A vertical crane shaft hangs in its bearings by its own weight. If the crane's tip is pushed down on the ground, the shaft can lift, with up to 15 kN. Something at its lower end must hold it, and must also carry the magnet for the angle sensor.

- The shaft ends in a flat face, 86 mm across, with three M12 threads on a 56 mm circle.
- Round it is a fixed steel boss, 110 mm inside and 140 mm outside. Its end face is 0.5 mm above the shaft's.
- The magnet is a disc, 10 mm across and 5 mm thick, on the shaft's axis, facing down.
- The sensor's face, 32 mm across, lies 17.5 mm below the shaft's end. It reads the magnet over 3 to 8 mm.
- Steel close to the magnet weakens its field.
- Wet and gritty. Five a year.

A plain disc does both jobs. At 120 mm across it reaches 5 mm under the fixed boss all round, so the shaft can rise only 0.5 mm. The 15 kN are then 5 kN for each M12 screw, and about 10 kN with prying: the boss bears on the disc 28 mm outside the screws, and the disc's middle props against the shaft 28 mm inside them. A screw of class 8.8 takes 49 kN.

Mild steel would draw off the magnet's field. 304 stainless hardly does, and it needs no paint in the wet. The disc is laser-cut from 12 mm plate, with three 13.5 mm holes on the 56 mm circle.

The thickness also sets the sensor's gap. The magnet is glued flush into a milled seat, 10.1 mm wide and 5 mm deep, in the lower face, and 17.5 - 12 leaves 5.5 mm, in the middle of the sensor's range. The screw heads pass just outside the sensor's 32 mm face.

CAD program (build123d, mm):

```python
"""Retainer. z = 0 is its lower face, with the magnet's seat; the shaft's end lies on the upper face, z = 12."""

import math
from build123d import *

CLEAR = {3: 3.4, 4: 4.5, 5: 5.5, 6: 6.6, 8: 9, 10: 11, 12: 13.5, 14: 15.5, 16: 17.5, 20: 22, 36: 39}
FIT = 0.05  # play round the magnet, on the radius
RETAINER, RETAINER_CIRCLE, MAGNET = (120, 12), 56, (10, 5)
UP = (Align.CENTER, Align.CENTER, Align.MIN)
CUT = Mode.SUBTRACT


def polar(r, degrees):
    return r * math.cos(math.radians(degrees)), r * math.sin(math.radians(degrees))


def circle_of(d, count, start=0):
    return [polar(d / 2, start + 360 * k / count) for k in range(count)]


with BuildPart() as disc:
    Cylinder(RETAINER[0] / 2, RETAINER[1], align=UP)
    Cylinder(MAGNET[0] / 2 + FIT, MAGNET[1], align=UP, mode=CUT)
    with Locations(*circle_of(RETAINER_CIRCLE, 3)):
        Hole(CLEAR[12] / 2)

result = disc.part
```
